Inside a hollow cylinder rod, this part takes oil to the piston's full face and keeps it apart from the ring side's oil, which flows round it. 150 a year.

Distances along the rod, from the centre of its eye:
- Seat in the eye: bore 32 mm from 100 to 152 mm, widening as a funnel to 50 mm at 165 mm.
- Oil ports of 20 mm: full face at 120 mm, ring side at 170 mm. The seal goes between them.
- Rod bore: 50 mm.
- A sealing ring, bore 28.2 mm, lies from 722 to 746 mm and is welded to this part.
- Piston's end wall: from 747 mm, with a 36 mm hole.

Pressure is 350 bar, inside or outside in turn with each stroke. It is pushed in blind from the piston's end. The weld should carry little load.

The end diameters decide the load on the weld. With the foot sealed on 32 mm and the neck at 28 mm, 350 bar pushes or pulls with 35 × π/4 × (32² − 28²) = 6.6 kN only.

I turn it from S355 tube, 34 mm outside and 20 mm inside, to match the ports. About 1,050 mm² stays open round it in the rod, against 314 mm² in a port. The thinnest wall is 3.2 mm, under the foot's O-ring groove. Outside pressure puts 164 MPa on the bore there.

The foot is turned on the tube itself, 31.9 mm, with a 3 mm taper that finds the funnel. It starts at 133 mm, just past the full-face port, and its groove has room for a back-up ring on each side of the O-ring, since pressure comes from both.

At the other end a shoulder locates the ring. The neck stands 4 mm out of it for the fillet.

The part in FreeCAD (millimetres):

```python
"""Feed tube. z runs from the end of its foot, 133 mm from the centre of the rod's eye, toward the piston.

Its foot seals in the eye on nearly the diameter of its neck, so that the oil hardly pushes or pulls on the sealing ring's weld.
"""

import FreeCAD as App
import Part
from FreeCAD import Vector

CENTRES = 940
OIL_D = 20
BASE_FACE = 180
PISTON_L = 105
PISTON_WALL = 13
PISTON_AT = CENTRES - BASE_FACE - PISTON_L
ROD_END = PISTON_AT + PISTON_L - PISTON_WALL - 1
FEED_D = 34
FEED_NECK = 28
FEED_HEAD_L = 24
FOOT_SEAT = 32
FOOT_L = 30
FEED_PLAY = 0.1
FEED_PROUD = 4
BLOCK_AT = 145
FOOT_AT, HEAD_AT = BLOCK_AT - FEED_HEAD_L / 2, ROD_END - FEED_HEAD_L
FEED_L = ROD_END - FOOT_AT + FEED_PROUD
FOOT_O = (6, 7.6, 26.4)
TUBE_FOOT = [(FOOT_SEAT - 3, 0), (FOOT_SEAT - FEED_PLAY, 3), (FOOT_SEAT - FEED_PLAY, FOOT_L), (FEED_D, FOOT_L + 3)]
TUBE_NECK = [(FEED_NECK, FEED_L), (FEED_NECK, HEAD_AT - FOOT_AT), (FEED_D, HEAD_AT - FOOT_AT)]
profile = [(OIL_D, 0), *TUBE_FOOT, *TUBE_NECK[::-1], (OIL_D, FEED_L)]

points = [Vector(d / 2, 0, z) for d, z in profile]
tube = Part.Face(Part.makePolygon(points + points[:1])).revolve(Vector(0, 0, 0), Vector(0, 0, 1), 360)

z, width, d = FOOT_O
groove = Part.makeCylinder(FEED_D / 2, width, Vector(0, 0, z)).cut(Part.makeCylinder(d / 2, width, Vector(0, 0, z)))

result = tube.cut(groove)
Part.show(result)
```
